- Internal gear that takes the torque from four planets and hands it to the output flange of a robot's joint drive.
- Datum: the front face of the flange's notched rim, on the drive's axis; distances run rearward. The ring's shoulder rests on the rim's back, at 3.5 mm.
- Planets: 32 teeth, module 0.8, 20°, on a 70.4 mm circle, with their teeth from 4 to 16 mm. The ring has 120 teeth.
- Flange: Ø105.4, with twelve open notches in its rim, 10 mm wide, from 0 to 3.5 mm. The ring goes on from the rear.
- Around it stands a fixed sleeve of 107.8 mm bore; behind it, from 16 mm, the teeth of a fixed ring. It must touch neither.
- Peak torque 360 N·m, both ways, with shocks at each running step. Grease lubrication.
- 12 a year.

Between the tooth roots at Ø98 and the free room outside there are only 3.7 mm of metal at Ø105.4. An M3 screw would leave about 0.3 mm on either side, so I drive the flange with dogs instead. Twelve of them, 3.5 mm high and 3.5 mm deep, enter the flange's notches. At 360 N·m each carries 360/(12 × 0.051) = 590 N, or 48 MPa on its flank. They are 9.92 mm wide; retaining compound fills the 0.08 mm of play, and the flanks centre the ring.

The blank is turned from pre-hardened 42CrMo4 and the dogs are milled. The dogs start at Ø98.4, just outside the roots, so that the broach passes straight through. Each planet presses with 360/(4 × 0.048) = 1.9 kN, and the teeth are therefore induction-hardened after broaching. The ring ends 0.4 mm before the fixed teeth and clears the sleeve by 1.2 mm all round.

The model, in build123d:

```python
"""Large output ring. Its dogs slide into the flange's notches, centre it by their flanks, and are bonded there.
The brief's datum lies at z = -10, and the rear towards -Z."""

from collections import namedtuple
from math import acos, cos, degrees, pi, radians, sin, tan
from build123d import *

BOND = 0.02  # room for retaining compound round a thin bearing
Ring = namedtuple("Ring", "bore outside width")
B6706 = Ring(30, 37, 4)
BACKLASH = 0.04
SUN_TEETH = 44
WHEEL_TEETH = 44
FIXED_TEETH = 132
OUTPUT_TEETH = 120
PLANETS = 4
Gear = namedtuple("Gear", "name module front step back timing carrier skirt")
SMALL_GEAR = Gear("", 0.6, -13, -25, -35, 10.2, 68, 86)  # waist and hip yaw
LARGE_GEAR = Gear("large ", 0.8, -14, -26, -36, 14, 85, 112)  # hip pitch, hip roll and knee: 495 MPa at the roots and 830 MPa on the flanks at 321 N m
LARGE_RING_D, DOGS, DOG_WIDTH, DOG_FRONT, DOG_BACK = 105.4, 12, 10, -10, -13.5  # the large output ring drives its flange by dogs, with 50 MPa at the peak
DOG_PLAY = 0.08  # off each dog; retaining compound fills it
END_PLAY = 0.1
Cage = namedtuple("Cage", "outside floor top pins count wheel plate bore skirt")
CAGE_PLATE = 4
CAGES = {gear: Cage(gear.carrier, gear.front + END_PLAY, gear.back - END_PLAY, gear.module * (SUN_TEETH + WHEEL_TEETH), PLANETS, gear.module * (WHEEL_TEETH + 2),
                    CAGE_PLATE, B6706.outside + BOND, gear.skirt) for gear in (SMALL_GEAR, LARGE_GEAR)}
CUT = Mode.SUBTRACT


def level(z, facing=1):
    """The plane at z; facing +Z, its coordinates are (x, y)."""
    return Plane((0, 0, z), (1, 0, 0), (0, 0, facing))


def polar(radius, angle, about=(0, 0)):
    return about[0] + radius * cos(radians(angle)), about[1] + radius * sin(radians(angle))


def section_points(profile):
    """(radius, z) round a profile of (diameter, z) or (diameter, z, chamfer)."""
    plain, points = [Vector(p[0] / 2, p[1]) for p in profile], []
    for k, corner in enumerate(plain):
        if len(profile[k]) == 3:
            points += [corner + (plain[n % len(plain)] - corner).normalized() * profile[k][2] for n in (k - 1, k + 1)]
        else:
            points.append(corner)
    return [(p.X, p.Y) for p in points]


def half_section(profile):
    with BuildSketch(Plane.XZ, mode=Mode.PRIVATE) as sketch:
        with BuildLine():
            Polyline(section_points(profile), close=True)
        make_face()
    return sketch.sketch


def teeth(module, count, internal=False):
    """Involute outline, 20 degrees, with a tooth on +X; internal: the room inside a ring gear."""
    pitch, base = module * count / 2, module * count / 2 * cos(radians(20))
    low, high = (pitch - module, pitch + 1.25 * module) if internal else (pitch - 1.25 * module, pitch + module)
    thickness = pi * module / 2 + (BACKLASH if internal else -BACKLASH)

    def flank(r, tooth, hand):
        pressure = acos(min(base / r, 1))
        half = thickness / (2 * pitch) + tan(radians(20)) - radians(20) - tan(pressure) + pressure + 0.1 * module / r * (r < base)
        return polar(r, 360 * tooth / count + hand * degrees(half))

    with BuildSketch(mode=Mode.PRIVATE) as sketch:
        with BuildLine():
            edges = []
            for k in range(count):
                edges += [Edge.make_three_point_arc(*[flank(r, k, hand) for r in (low, pitch, high)]) for hand in (-1, 1)]
                edges += [Edge.make_line(flank(high, k, -1), flank(high, k, 1)), Edge.make_line(flank(low, k, 1), flank(low, k + 1, -1))]
            add(edges)
        make_face()
    return sketch.sketch


def cut_teeth(module, count, top, bottom, internal=False):
    with BuildSketch(level(top), mode=Mode.PRIVATE) as gaps:
        if not internal:
            Circle(module * (count / 2 + 2))
        add(teeth(module, count, internal), mode=Mode.ADD if internal else CUT)
    extrude(gaps.sketch, top - bottom, dir=(0, 0, -1), mode=CUT)


def ring_bore(module, count):
    return module * (count - 2) + 0.1


OUTPUT_RING_BORE, FIXED_RING_BORE, LARGE_OUTPUT_BORE, LARGE_FIXED_BORE = (ring_bore(gear.module, count) for gear in CAGES for count in (OUTPUT_TEETH, FIXED_TEETH))
DOG_BORE = LARGE_GEAR.module * (OUTPUT_TEETH + 3)  # the broach passes
LARGE_OUTPUT_RING = [(LARGE_OUTPUT_BORE, DOG_BACK), (DOG_BORE, DOG_BACK), (DOG_BORE, DOG_FRONT), (LARGE_RING_D, DOG_FRONT),
                     (LARGE_RING_D, LARGE_GEAR.step + 0.4), (LARGE_OUTPUT_BORE, LARGE_GEAR.step + 0.4)]

with BuildPart() as piece:
    revolve(half_section(LARGE_OUTPUT_RING), Axis.Z)
    with BuildSketch(level(DOG_FRONT)):
        Circle(LARGE_RING_D)
        with PolarLocations(LARGE_RING_D / 2, DOGS):
            Rectangle(DOG_WIDTH, DOG_WIDTH - DOG_PLAY, mode=CUT)
    extrude(amount=DOG_BACK - DOG_FRONT, mode=CUT)
    cut_teeth(LARGE_GEAR.module, OUTPUT_TEETH, DOG_BACK, LARGE_GEAR.step, internal=True)

result = piece.part
```
